Under the drawers of a small table, one rail joins the two end posts and keeps the frame from racking lengthwise. Heights are down from the underside of the top.

The end panels' inner faces are 628 mm apart. Each panel is 24 thick and has a slot 10.2 wide and 34.2 high, centred 108 down. Behind it the post has a mortise 10.2 x 32.2, 29.5 deep. The corners of both are cleared with a 3 mm drill, centred 1 mm in from the sides. The panels swell in height with the seasons and must be free to do so.

Two upright boards, 16 thick, stand on the rail 54 either side of its middle, with their lower edges 88 down. Drawer sides pass over it 79.5 down. Stay above 160 down, for a hand reaching into the basket below.

Dragging the table pulls each end with 390 N. The top may send 245 N down through the two boards. 150 a year.

Racking is resisted by glue in the posts, so the tenon has to get there. It is 52 mm long: 24 through the panel and 28 into the post. At 10 x 32 it fits the post closely but leaves about 1 mm above and below in the panel's slot, so the panel can swell. Allowing for the drilled mortise corners, the two cheeks give about 1,570 mm² of side-grain glue. At 390 N that is 0.25 MPa.

The rail is oak, 20 thick and 48 high, set on edge. Its top lies 84 down, 4.5 mm below the drawer sides. The two boards sit in housings 4 mm deep, where 44 mm of height remains. The panels' slots don't carry the rail, so the lever runs from each board to the post, 260 + 24 mm. There 122 N x 284 mm gives about 5.4 MPa.

It is sawn from planed stock, tenoned at both ends and housed on the upper edge. The long edges are rounded to 2 mm.

The model, in FreeCAD:

```python
"""Cross rail, lying flat with its upper edge toward +y. The origin is its middle, 108 below the underside of the top."""

import FreeCAD as App
import Part
from FreeCAD import Vector

WIDTH = 770
EASE = 2  # radius on the edges of the oak
FIT = 0.2  # room for glue in mortises and housings
POST = 47
CASE_H = 88
PANEL_T = 24
RAIL_T, RAIL_H, RAIL_Z = 20, 48, -108
RAIL_TENON = (10, 32, PANEL_T + 28)  # passes through the panel and is glued in the post
BEARER_T = 16
BEARER_X = 54
SPAN = WIDTH - 2 * POST
INSIDE = SPAN - 2 * PANEL_T
RAIL_HOUSING = RAIL_Z + RAIL_H / 2 + CASE_H


def centred_box(length, wide, thick, x=0, y=0):
    """A box with its middle at x, y and z = 0."""
    return Part.makeBox(length, wide, thick, Vector(x - length / 2, y - wide / 2, -thick / 2))


def tenoned(length, wide, thick, tenon):
    """A bar along x, lying flat, with a tenon at each end."""
    bar = centred_box(length, wide, thick)
    along = [e for e in bar.Edges if abs(e.tangentAt(e.FirstParameter).x) > 0.99]
    bar = bar.makeFillet(EASE, along)
    return bar.fuse(centred_box(length + 2 * tenon[2], tenon[1], tenon[0]))


housings = [  # housings for the bearers
    centred_box(BEARER_T + FIT, 2 * RAIL_HOUSING, RAIL_T, x, RAIL_H / 2)
    for x in (-BEARER_X, BEARER_X)
]
rail = tenoned(INSIDE, RAIL_H, RAIL_T, RAIL_TENON).cut(housings).removeSplitter()

result = rail
Part.show(result)
```
